In the roll drive of a camera gimbal, a shell holds the magnets round a fixed stator, at 0.3 N m peak. Measured back from the output face, where the camera's yoke is screwed on: a shaft flange 26 mm across fills 1.2 to 5 mm, with a 10.96 mm spigot reaching forward through the output face and four M3 threads on a 20 mm circle; windings reach up to 5 mm; a bonded magnet ring 45 mm across lies from 7.2 to 14.2; a stop ring 46.4 mm across and 1 thick, with an ear 2.9 mm wide 15° clockwise of a screw, seen from the front, lies from 15.5 to 16.5; the fixed base, 48 mm across, starts at 17. The camera's weight goes through the flange, so the shell carries only magnets and stop. It works outdoors, and 100 are made a year.

Since the camera hangs on the shaft's flange, the shell can be thin 6061-T6. It is turned, so that magnet seat and flange seat are cut in one chucking and share an axis.

The front is 4 mm thick, but is bored from behind to 25.97 mm for the flange, a light press. Only 1.2 mm of aluminium remains between flange and yoke. The four screws pass it in 3.4 mm holes and clamp it flat, and a 12 mm eye clears the spigot.

Inside, the front is 1 mm clear of the windings. The magnets' seat is 45.06 mm, for glue, and ends at a shoulder 7.2 mm back. The mouth widens to 46.5 for the stop ring. There a milled notch, 3 mm wide, takes the ear, so a blow on the stop isn't left to glue alone. The outside is 48 mm, flush with the base, and the mouth keeps 0.5 mm from it.

The part in FreeCAD (millimetres):

```python
"""Roll bell. The output face is at z = 26, and the mouth, behind it, at z = 9.5."""

import math
import FreeCAD as App
import Part
from FreeCAD import Vector

CLEAR = {2: 2.4, 2.5: 2.9, 3: 3.4, 4: 4.5, 5: 5.5}
Z = Vector(0, 0, 1)


def polar(radius, angle):
    return radius * math.cos(math.radians(angle)), radius * math.sin(math.radians(angle))


def bolt_circle(d, count=4, start=45):
    return [polar(d / 2, start + 360 * k / count) for k in range(count)]


def level(points, z):
    return [Vector(x, y, z) for x, y in points]


def spin(profile):
    """Revolves a half section of (radius, z)."""
    points = [Vector(r, 0, z) for r, z in profile]
    face = Part.Face(Part.makePolygon([*points, points[0]]))
    return face.revolve(Vector(0, 0, 0), Z, 360)


def holes(points, way, d, depth):
    return [Part.makeCylinder(d / 2, depth, p, way) for p in points]


DRIVE_D = 48
DRIVE_L = 26
DRIVE_FOOT = 9
DRIVE_OUT_PCD = 20
DRIVE_FACE = 4
DRIVE_CEILING = DRIVE_L - DRIVE_FACE
DRIVE_STATOR_Z = 12.3
DRIVE_STACK = 6
DRIVE_RING_D = 45
DRIVE_RING_Z = (DRIVE_STATOR_Z - 0.5, DRIVE_STATOR_Z + DRIVE_STACK + 0.5)
FINGER_AT = 30
STOP_RING_D, STOP_RING_T, STOP_RING_EAR, BELL_MOUTH = 46.5, 1, 3, DRIVE_FOOT + 0.5
BELL_SKIRT = [
    (DRIVE_RING_D / 2 - 0.8, DRIVE_CEILING), (DRIVE_RING_D / 2 - 0.8, DRIVE_RING_Z[1]), (DRIVE_RING_D / 2 + 0.03, DRIVE_RING_Z[1]), (DRIVE_RING_D / 2 + 0.03, BELL_MOUTH + STOP_RING_T),
    (STOP_RING_D / 2, BELL_MOUTH + STOP_RING_T), (STOP_RING_D / 2, BELL_MOUTH), (DRIVE_D / 2, BELL_MOUTH), (DRIVE_D / 2, DRIVE_L - 0.6), (DRIVE_D / 2 - 0.6, DRIVE_L)]
DRIVE_OUT = bolt_circle(DRIVE_OUT_PCD)
ROLL_FLANGE_D = 26
ROLL_FLANGE_Z = (21, 24.8)
ROLL_BELL_EYE = 12
ROLL_BELL_SECTION = [*BELL_SKIRT, (ROLL_BELL_EYE / 2, DRIVE_L), (ROLL_BELL_EYE / 2, ROLL_FLANGE_Z[1]), (ROLL_FLANGE_D / 2 - 0.015, ROLL_FLANGE_Z[1]),
                     (ROLL_FLANGE_D / 2 - 0.015, DRIVE_CEILING + 0.3), (ROLL_FLANGE_D / 2 + 0.3, DRIVE_CEILING)]
section = ROLL_BELL_SECTION
hole = CLEAR[3]

bell = spin(section)
bell = bell.cut(holes(level(DRIVE_OUT, DRIVE_L), -Z, hole, DRIVE_FACE))
notch = Part.makeBox(4, STOP_RING_EAR, STOP_RING_T, Vector(DRIVE_D / 2 - 2, -STOP_RING_EAR / 2, BELL_MOUTH))  # for the stop ring's ear
notch.rotate(Vector(0, 0, 0), Z, FINGER_AT)
bell = bell.cut(notch).removeSplitter()

result = bell
Part.show(result)
```
